Job: close the front of a muffle furnace's inner casing round its mouth, and keep the lining from creeping forward. Quantity: 3,600 a year.

All positions are from the casing's centre, seen from the front.

- The casing is two channel-shaped halves, 414 mm wide and 352 mm high outside, which meet in a seam along the middle of floor and top. They need joining here.
- A fibre throat sits in the mouth, centred 3 mm up. Its collar is 340 × 242 mm and must not rub on metal.
- The heated muffle, 256 × 176 mm and also centred 3 mm up, is drawn out forward to change the heater. The boards and bricks round it stay in.
- What stays in: side boards from 136 to 206 mm out, a roof board from 99 mm up, a floor board below −150 mm, and bricks 250 mm wide between −150 and −85 mm. Packing behind pushes the bricks forward with about 80 N.

Cooling air flows past the front.

The wall must leave the muffle free and still catch the boards and bricks round it. The opening is 346 × 248 mm, centred 3 mm up, which clears the throat's collar by 3 mm all round. Its rim then covers 33 mm of each side board, the lowest 29 mm of the bricks and all of the floor board's front, and it overlaps the roof board too.

I fold it from 1 mm galvanised DX51D, laser-cut and left bright, so that it radiates little heat. The top and bottom edges turn back by 20 mm and lap over the casing. These flanges do two things:

- They cross the seam, so spot welds through them tie the two halves together.
- They stiffen the strips above and below the opening. The lower strip is 56 mm high and takes the bricks' push over a 346 mm span, where flat sheet would bend easily.

The sides stay flat, without flanges.

The model, in CadQuery:

```python
"""Casing front. Joins the halves and holds the lining in round the throat

Origin at the casing's centre, on the wall's front face. The wall is drawn lying down:
y is up in the furnace and z points out of its front, so legs that point down here turn back.
"""

import cadquery as cq

THIN = 1
LIP = 20
CHAMBER_W, CHAMBER_H, CHAMBER_Z = 200, 120, 373
MUFFLE_WALL = 28
MUFFLE_W = CHAMBER_W + 2 * MUFFLE_WALL
MUFFLE_H = CHAMBER_H + 2 * MUFFLE_WALL
THROAT_W = 308
THROAT_H = 210
PLUG_GAP = 3
COLLAR = 16
BRICK_H = 65
FLOOR_T = 25
WALL_T = 70
ROOF_T = 75
BOARD_PLAY = 1
BLANKET = 8  # soft 10 mm blanket as packed: it takes up the fired muffle's scatter and growth
TUNNEL_W = MUFFLE_W + 2 * BLANKET
TUNNEL_H = BRICK_H + MUFFLE_H + BLANKET
BED_Z = CHAMBER_Z - MUFFLE_H / 2 - BRICK_H
CASING_W = TUNNEL_W + 2 * WALL_T
CASING_H = FLOOR_T + TUNNEL_H + ROOF_T + BOARD_PLAY
CASING_Z = BED_Z - FLOOR_T + CASING_H / 2


def block(length, web, height, radius):
    """A block along x standing on the lip's edge, its two long top edges rounded."""
    return (
        cq.Workplane("XY", origin=(0, 0, -LIP))
        .box(length, web, height, centered=(True, True, False))
        .edges("|X and >Z")
        .fillet(radius)
    )


def channel(web, length):
    """A thin folded channel along x, by its outside sizes; the back lies on z = 0 and the legs point down."""
    # the inside radius is one thickness
    return block(length, web, LIP, 2 * THIN).cut(block(length, web - 2 * THIN, LIP - THIN, THIN))


throat = (
    cq.Workplane("XY", origin=(0, CHAMBER_Z - CASING_Z, 0))
    .rect(THROAT_W + 2 * (COLLAR + PLUG_GAP), THROAT_H + 2 * (COLLAR + PLUG_GAP))
    .extrude(-THIN)
)

result = channel(CASING_H + 4 * THIN, CASING_W).cut(throat)
```
